Behind the mast of a scale model helicopter stands a dummy turbine engine. This part is its front section, which should pass for a gearbox casing with bolted lugs.

- It stands on the flat front face of the air intake, its axis level and pointing forward.
- A tongue on that face, on the axis, is 14.8 mm high, 1.2 mm thick and stands out 2.5 mm; it locates the part.
- A flat base lies 9.8 mm below the axis.
- Screws 11.4 mm to either side are driven from above; keep within 9.8 mm of the axis.
- A motor's board begins 14 mm ahead of the intake; stay within 13 mm.
- No load but its own weight and handling.
- As light as possible, 20,000 a year.

With no load to carry, this is a thin shell: ABS, moulded in black, with walls of about 1.2 mm. It is 17.6 mm in diameter and 9.5 mm long, open at the rear, and steps down towards the front like a casing with a cover.

The bore is 15.2 mm at the rim and 15.1 mm at the tongue's tip, so it slips over the 14.8 mm tongue with 0.1 mm to spare at each end. That sets its height only: on so thin a tongue the drum can still turn, and slip 0.8 mm sideways, which would put a lug 10.5 mm from the axis, in the way of a screw. A jig must therefore hold it in the middle, within 0.1 mm, and its lugs upright while the cement sets.

Five lugs, 2.2 mm wide, stand 0.9 mm proud at 45° steps over the upper half only. Below, the drum clears the base by 1 mm, and a lug there would all but touch it; nobody sees that side anyway. At the sides the lugs reach 9.7 mm from the axis, inside the limit for the screws.

Outside, bore and lugs all narrow towards the front, so the part leaves a plain two-part mould without slides.

CAD program (build123d, mm):

```python
"""Turbine drum. The dummy gearbox ahead of the intake, its rim on z = 0; z points forward and y up."""

import math
from build123d import *

draft = 1
turbine_wall = 1.2
drum_d = 17.6
drum_l = 9.5


def tan(angle):
    return math.tan(math.radians(angle))


def drafted(length, width, corner, height, angle=draft):
    """A block with round corners that narrows away from z = 0, upward or downward."""
    lean = abs(height) * tan(angle)
    ends = [rounded([(sx * (length / 2 - k), sy * (width / 2 - k), max(corner - k, 0.4)) for sx, sy in ((1, -1), (1, 1), (-1, 1), (-1, -1))]) for k in (0, lean)]
    return Solid.make_loft([ends[0].outer_wire(), Pos(0, 0, height) * ends[1].outer_wire()], ruled=True)


def rounded(corners):
    """A face through corners (x, y, radius)."""
    face = Face(Wire.make_polygon([c[:2] for c in corners]))
    for x, y, r in corners:
        if r:
            face = face.fillet_2d(r, [face.vertices().sort_by_distance((x, y, 0))[0]])
    return face


def section(outline, bore=None):
    """Half of a turned piece, for revolving about z."""
    inside = bore or [(0, outline[0][1]), (0, outline[-1][1])]
    return Face(Wire.make_polygon([(r, 0, z) for r, z in outline + inside[::-1]]))


def drum_room():
    r = drum_d / 2
    return Solid.revolve(section([(r - turbine_wall, 0), (r - turbine_wall - 0.15, drum_l - 3.7), (r - 2.6, drum_l - 3.4), (r - 2.8, drum_l - turbine_wall)]), 360, Axis.Z)


r = drum_d / 2
with BuildPart() as drum:
    revolve(section([(r, 0), (r - 0.15, drum_l - 2.5), (r - 1.3, drum_l - 2.3), (r - 1.5, drum_l - 0.6), (r - 2.4, drum_l)]), Axis.Z)
    with PolarLocations(r, 5, start_angle=0, angular_range=225):
        add(drafted(1.8, 2.2, 0.6, drum_l - 3.5))
    add(drum_room(), mode=Mode.SUBTRACT)

result = drum.part
```
